- The face to which users bolt grippers on a robot that carries 35 kg, with the load's centre 150 mm in front.
- Tool side to ISO 9409-1-63-4-M6: rim Ø80, recess Ø40, four M6 threads on a 63 mm circle, a Ø6 dowel hole on the same circle.
- Robot side: reducer output of Ø76, flat, with eight M5 threads, 9 deep, also on a 63 mm circle. It stands 4 mm proud of a fixed Ø88 housing.
- Torque about the axis: 127 N m at peak.
- A two-pin gauge sets the axis's zero and needs a Ø4 hole in the rim.
- Tools are changed often; coolant and chips.
- Keep it short: each millimetre adds leverage on the wrist.
- 800 a year.

Two bolt patterns share one 63 mm circle, so the first task is to interleave them. The eight M5 sit at 22.5° from the M6 threads and from the dowel hole. That is 12.3 mm between centres, and leaves 4.3 mm of metal between a screw's Ø10 sink and its neighbour.

The plate is 11 mm thick. The M5 heads are sunk 5.5 mm, below the tool's face, with 5.5 mm under them. The M6 threads run through the full 11 mm.

At 127 N m the joint needs 127/0.0315 = 4 kN of friction. Eight M5 at 8 kN each give 8 × 8 × 0.12 = 7.7 kN.

A 2 mm skirt behind the plate fits over the Ø76 output and centres the flange, still 2 mm clear of the fixed housing.

Tempered 42CrMo4 keeps the threads and the dowel hole sound through many tool changes. The round faces are turned, and the holes made on the mill. Blackening adds only about 1 µm, so the fits survive.

The model, in CadQuery:

```python
"""Tool flange."""

import cadquery as cq

CLEAR = {3: 3.4, 4: 4.5, 5: 5.5, 6: 6.6, 8: 9, 10: 11, 12: 13.5}
ZERO_HOLE = (4, 6)  # each axis has one in both its links, side by side at its zero, for a two-pin gauge

WAVE_OUTPUT = (76, 34)
WAVE_OUT = (5, 63, 8)  # m, pcd, count
FLANGE_D, FLANGE_T, FLANGE_RECESS, FLANGE_SKIRT = 80, 11, (40, 6), 2
FLANGE_THREADS, FLANGE_DOWEL = (6, 63, 4), (6, 31.5)

# outlines (r, z)
FLANGE = [(FLANGE_D / 2 - 0.5, -FLANGE_SKIRT), (FLANGE_D / 2, 0.5 - FLANGE_SKIRT),
          (FLANGE_D / 2, FLANGE_T - 0.5), (FLANGE_D / 2 - 0.5, FLANGE_T)]
FLANGE_BORE = [(WAVE_OUTPUT[0] / 2 + 0.4, -FLANGE_SKIRT), (WAVE_OUTPUT[0] / 2, 0.4 - FLANGE_SKIRT), (WAVE_OUTPUT[0] / 2, 0), (0, 0), (0, FLANGE_T - FLANGE_RECESS[1]),
               (FLANGE_RECESS[0] / 2, FLANGE_T - FLANGE_RECESS[1]), (FLANGE_RECESS[0] / 2, FLANGE_T - 0.5), (FLANGE_RECESS[0] / 2 + 0.5, FLANGE_T)]

flange = (
    cq.Workplane("XZ")
    .polyline(FLANGE + FLANGE_BORE[::-1])
    .close()
    .revolve(360, (0, 0), (0, 1))
)

top = cq.Workplane("XY", origin=(0, 0, FLANGE_T))
side = cq.Workplane("YZ", origin=(FLANGE_D / 2 + 1, 0, FLANGE_T / 2))

flange = (
    flange
    # screws and their heads
    .copyWorkplane(top)
    .polarArray(WAVE_OUT[1] / 2, 180 / WAVE_OUT[2], 360, WAVE_OUT[2])
    .cboreHole(CLEAR[WAVE_OUT[0]], 10, 5.5)
    # tool threads
    .copyWorkplane(top)
    .polarArray(FLANGE_THREADS[1] / 2, 180 / FLANGE_THREADS[2], 360, FLANGE_THREADS[2])
    .hole(FLANGE_THREADS[0])
    # tool dowel
    .copyWorkplane(top)
    .pushPoints([(0, -FLANGE_DOWEL[1])])
    .hole(FLANGE_DOWEL[0], 7)
    # zero hole
    .copyWorkplane(side)
    .pushPoints([(0, 0)])
    .hole(ZERO_HOLE[0], ZERO_HOLE[1] + 1)
)

result = flange
```
